The operator switches a 480 V breaker with this handle, which rides on a rocking steel yoke and projects through a slot in the cover. Distances are from the yoke's axis.

- Yoke: its bridge is 12 mm wide along the travel and 1.5 mm thick, with its top at 43 mm and a 4.2 mm hole in the middle. It may be live.
- Travel: 18° toward ON and 13° toward reset, ended by steel stops on the yoke.
- Slot: 12.8 mm wide, reaching 22.1 mm toward ON and 17.1 mm toward reset. The cover's front is at 52.7 mm.
- Under the slot the cover is hollowed to a radius of 50.3 mm, 18.2 mm wide.
- The slot must stay closed in every position, against touch and hot gas.
- Nothing may reach beyond 77 mm.
- Force: 80 N at the tip, at either end of the travel.
- 60,000 a year.

The handle is grip, shutter and insulator in one, so I mould it in one piece. BMC is a thermoset: it insulates and does not soften in hot gas. It is compression moulded, parted along the outer edge of the skirt.

The shutter is a curved skirt of 49.7 mm radius, 0.6 mm under the cover. It is 17 mm wide, 2.1 mm over the slot on each side. It spans 84°, so at full reset it still laps the slot's far end by about 2.5 mm.

The grip is 11.6 mm wide and tapers from 9 to 6.7 mm. It clears the slot's ends by about 0.8 mm, so the steel stops take the load. With its tip at 63.3 mm, 80 N bends its root to 80 x 13.6 / 151 = 7 MPa.

Below, a saddle with 2 mm lips straddles the bridge and a 4 mm peg enters its hole. The cover allows only 0.6 mm of lift, so neither can come out. The saddle under 80 N is to be tested.

The model, in CadQuery:

```python
"""Handle."""

from math import radians, tan
import cadquery as cq

DRAFT = 0.6
YOKE_LEG = 12
BRIDGE = 43
SKIRT_R, SKIRT_T, SKIRT_W, SKIRT_ANGLE = 49.7, 2.6, 17, 42
GRIP_W, GRIP_ROOT, GRIP_TIP, GRIP_R = 11.6, 9, 6.7, 63.3
PEG_D = 4


def block(width, length, zs):
    """Pad or pocket that narrows from the first level of zs to the second."""
    return (
        cq.Workplane("XY", origin=(0, 0, zs[0]))
        .rect(width, length)
        .extrude(zs[1] - zs[0], taper=DRAFT)
    )


grip = (
    cq.Workplane("XY", origin=(0, 0, SKIRT_R - 1))
    .rect(GRIP_W, GRIP_ROOT)
    .workplane(offset=GRIP_R - SKIRT_R + 1)
    .rect(GRIP_W - 0.4, GRIP_TIP)
    .loft(combine=True)
    .edges("not <Z")
    .fillet(0.8)
)

inner_w = SKIRT_W - 2 * SKIRT_T / tan(radians(87))
skirt = (
    cq.Workplane("XZ")
    .polyline([
        (-inner_w / 2, SKIRT_R - SKIRT_T),
        (inner_w / 2, SKIRT_R - SKIRT_T),
        (SKIRT_W / 2, SKIRT_R),
        (-SKIRT_W / 2, SKIRT_R),
    ])
    .close()
    .revolve(2 * SKIRT_ANGLE, (0, 0, 0), (1, 0, 0))
    .rotate((0, 0, 0), (1, 0, 0), -SKIRT_ANGLE)
)

# saddle and peg on the yoke's bridge
seat = YOKE_LEG / 2 + 0.1
saddle = block(GRIP_W, 2 * (seat + 2.5), (SKIRT_R - 1.5, BRIDGE - 2))
pocket = block(SKIRT_W, 2 * seat, (BRIDGE - 2, BRIDGE))
peg = cq.Workplane("XY", origin=(0, 0, BRIDGE - 2)).circle(PEG_D / 2).extrude(2)

result = grip.union(skirt).union(saddle).cut(pocket).union(peg)
```
